A wind-up toy needs its speed held down. A star wheel knocks this piece to and fro, and its inertia must keep the star below about 1,200 rpm at a torque of 0.29 N mm.

Origin: the axis of a fixed 1.5 mm post, with y pointing away from the star and level 0 at the star's underside.
- Star: axis at (0, -5.0), six pointed teeth, tips at radius 3.0, roots at 1.9, level 0 to 0.9.
- The post's foot, 2.6 mm in diameter, ends at level -0.1. The walls are at -2.7 and +2.45.
- A gear 13.4 mm in diameter turns about (-8.0, -2.6) from -2.55 to -0.35. Its 3.8 mm sleeve goes on up to 2.3.
- Keep within 6.4 mm of the post. A side wall passes only 5.2 mm from it, square to a line 19 degrees from +x toward the star.
- A twist on the knob can raise the star's torque to 2.3 N mm for a moment.

Quantity: 50,000 a year.

Two noses reach 0.35 mm into the star's path. Seen from the star's axis they stand 45 degrees to each side, which spans one and a half teeth. So when a tooth has pushed one nose out, the other one is in the way of the next tooth, and the piece can't come to rest clear of both.

Inertia grows with the square of the radius, so the weight belongs at the edge: a fan out to 6.2 mm, with a rim 2 mm wide that fills nearly all the height above the web. Where the large gear leaves room, the rim also reaches 2.2 mm down beside it. Acetal is denser than nylon and slides well on the post, in a bore of 1.58 mm.

Even at 2.3 N mm a nose takes only 2.3/1.0 = 2.3 N, as the star's sloping flank leaves the push a lever of about 1.0 mm when the nose's corner lies deepest between two teeth. Injection moulding makes it in one shot, parted under the web. The pace is an estimate; the rim can be changed after a test. Trimming it makes the star faster, so if the star runs too fast, the rim must grow inward, where there is room. Filled in right to the hub, it adds about 17% of inertia, which slows the star by only 8% or so; if that isn't enough, the piece needs a denser, filled plastic.

The model, in CadQuery:

```python
"""Pallet."""

import math
import cadquery as cq

RUN = 0.08  # play of a shaft or pivot in its hole; the moulds hold these holes and their centres to 0.03
FLOAT = 0.15  # end play at each end of a wheel
WALL = 1
PALLET_DISTANCE = 5
WHEEL_FACE, WHEEL_GAP = 0.9, 0.35
MAIN_FACE = 2.2
NOSE_ANGLE, NOSE_R, NOSE_ROOT_R, NOSE_LAND, NOSE_FLARE = 45, 2.65, 3.8, 2, 16
PALLET_R = 3.3
PALLET_HUB_D = 3.2
POST_D = 1.5
WEIGHT_R, WEIGHT_RIM, WEIGHT_FROM, WEIGHT_STEP, WEIGHT_TO = 6.2, 2, 44, 128, 180  # the fan on the pallet, which holds the star to about 1,200 rpm when fully wound
STRIP_W = 4.8
CASE_W = 13.4
CASE_WALL = 1.1


def polar(r, angle, about=(0, 0)):
    return about[0] + r * math.cos(math.radians(angle)), about[1] + r * math.sin(math.radians(angle))


OUTSIDE = CASE_W / 2
INSIDE = OUTSIDE - CASE_WALL
SPRING_ROOM = STRIP_W + 0.25
DIVIDER_AT = -INSIDE + SPRING_ROOM
GEARS_FROM, GEARS_TO = DIVIDER_AT + WALL + FLOAT, INSIDE - FLOAT
GEAR_ROOM = GEARS_TO - GEARS_FROM
SECOND_LEVEL = MAIN_FACE + WHEEL_GAP  # measured from GEARS_FROM


def fan(inner, to):
    """A sector of the pallet's weight, from that radius out."""
    middle = (WEIGHT_FROM + to) / 2
    return (
        cq.Workplane("XY")
        .moveTo(*polar(inner, WEIGHT_FROM))
        .lineTo(*polar(WEIGHT_R, WEIGHT_FROM))
        .threePointArc(polar(WEIGHT_R, middle), polar(WEIGHT_R, to))
        .lineTo(*polar(inner, to))
        .threePointArc(polar(inner, middle), polar(inner, WEIGHT_FROM))
        .close()
    )


def make_pallet():
    """Its two noses span one and a half teeth of the star, and the inertia of its fan sets the pace"""
    wheel, high = (0, -PALLET_DISTANCE), GEAR_ROOM - SECOND_LEVEL
    nose = [(NOSE_ROOT_R, -NOSE_LAND - NOSE_FLARE), (NOSE_R, -NOSE_LAND), (NOSE_R, NOSE_LAND), (NOSE_ROOT_R, NOSE_LAND + NOSE_FLARE)]
    side = [*[polar(r, 90 - NOSE_ANGLE - a, wheel) for r, a in nose], (PALLET_R, 0)]
    outline = [(0, -1.4), *side, (0, PALLET_R), *[(-x, y) for x, y in reversed(side)]]
    return (
        cq.Workplane("XY")
        .polyline(outline)
        .close()
        .extrude(WHEEL_FACE)
        .union(fan(POST_D, WEIGHT_TO).extrude(WHEEL_FACE))
        .union(cq.Workplane("XY").circle(PALLET_HUB_D / 2).extrude(high))
        .union(fan(WEIGHT_R - WEIGHT_RIM, WEIGHT_TO).extrude(high - 0.1))
        .union(fan(WEIGHT_R - WEIGHT_RIM, WEIGHT_STEP).extrude(-MAIN_FACE))  # where it clears the main gear, the rim reaches down beside it
        .copyWorkplane(cq.Workplane("YX"))
        .cskHole(POST_D + RUN, POST_D + 0.5, 90, GEAR_ROOM)
    )


result = make_pallet()
```
